A flat link must stop a tugger's control lid at 100° open and fold away beneath it when shut. With the lid shut, measure from the hinge axis, forward along the lid and down from it: the lid's pin is at 57 forward and 21.5 down, the body's pin at 88 forward and 21.5 down. Both are shoulder screws, 7 mm across with 4 mm of shoulder, already tight when the lid goes on. The fitter lowers the lid 12 mm forward of its place, pushes it back and then screws down the hinges; the link has to engage the body's pin in that movement. Someone leaning on the open lid puts 450 N of pull on the link. One is needed per vehicle, 300 a year, indoors.

At 100° the two pins are 111.8 mm apart, and shut they are 31 mm apart, so one pin has to slide. I use a single slotted strip: a 7.4 mm hole turns on the lid's pin and a 7.4 mm slot runs on the body's pin, its end being the stop.

Since both screws are already tight, the slot has a side entry, 19 mm from the hole. That is where the body's pin stands while the lid lies 12 mm forward. Once the hinges are screwed on, the pin moves only between 29.7 mm, at 7° open, and 111.8 mm and can't find the entry again.

The link swings freely on the lid's screw. Left to itself it would hang with the entry 19 mm below that screw instead of 19 mm in front of it, and miss the body's pin. So before the lid goes on, the fitter tapes the link's front end up along the lid's underside with one narrow strip of masking tape, and the link engages as the lid is lowered and pushed back. The link turns away from the lid before a hand can reach in, so the first opening pulls the tape off, and the fitter then removes it. Stronger tape won't do: a hold of over 20 N there would bend the legs beside the slot.

The entry also weakens the strip from there to the slot's end, because it leaves one leg of 7.3 × 3 mm to carry the whole pull off centre. 450 N gives 21 MPa of tension and 124 MPa of bending, within S235's 235 MPa. The strip's width of 22 mm gives it that reserve. Laser-cut 3 mm sheet leaves 1 mm of play on the shoulders, and zinc plating suits the sliding better than paint.

The part in build123d (millimetres):

```python
"""Lid stay. Hangs from the lid's pin at its origin, with x forward and y down when the lid is shut; the end of its slot meets the body's pin when the lid is open."""

from build123d import *

WALL = 3
HINGE_Y = -23
HINGE_Z = 8.5
LID_OPEN = 100
STAY_W = 22
STAY_PIN = 7
STAY_ENTRY = 12  # the lid is laid on so far forward and pushed back, which hooks the stay, taped up along the lid, over its pin
LUG_DROP = 13
STAY_Y = (-80, -111)
CUT = Mode.SUBTRACT


def rect(x0, x1, y0, y1, r=0, mode=Mode.ADD):
    with Locations(((x0 + x1) / 2, (y0 + y1) / 2)):
        RectangleRounded(x1 - x0, y1 - y0, r, mode=mode) if r else Rectangle(x1 - x0, y1 - y0, mode=mode)


def window(centre, size, r=0):
    rect(centre[0] - size[0] / 2, centre[0] + size[0] / 2, centre[1] - size[1] / 2, centre[1] + size[1] / 2, r, CUT)


HINGE_AT = Vector(HINGE_Y, HINGE_Z)
STAY_PINS = [Vector(y, -LUG_DROP) for y in STAY_Y]  # the lid's and the body's, with the lid shut: y backward along the lid, z up from its underside, as for the hinge
STAY_SHUT = STAY_PINS[1] - STAY_PINS[0]
STAY_L = (STAY_PINS[1] - HINGE_AT - (STAY_PINS[0] - HINGE_AT).rotate(Axis.Z, -LID_OPEN)).length

play = 0.4
first, last = STAY_SHUT.length - STAY_ENTRY, STAY_L - play / 2
with BuildPart() as p:
    with BuildSketch():
        SlotCenterPoint((STAY_L / 2, 0), (STAY_L, 0), STAY_W)
        Circle((STAY_PIN + play) / 2, mode=CUT)
        SlotCenterPoint(((first + last) / 2, 0), (last, 0), STAY_PIN + play, mode=CUT)
        window((first, STAY_W / 2), (STAY_PIN + play, STAY_W))  # the way in, which the pin cannot reach once the hinges are screwed on
    extrude(amount=WALL)

result = p.part
```
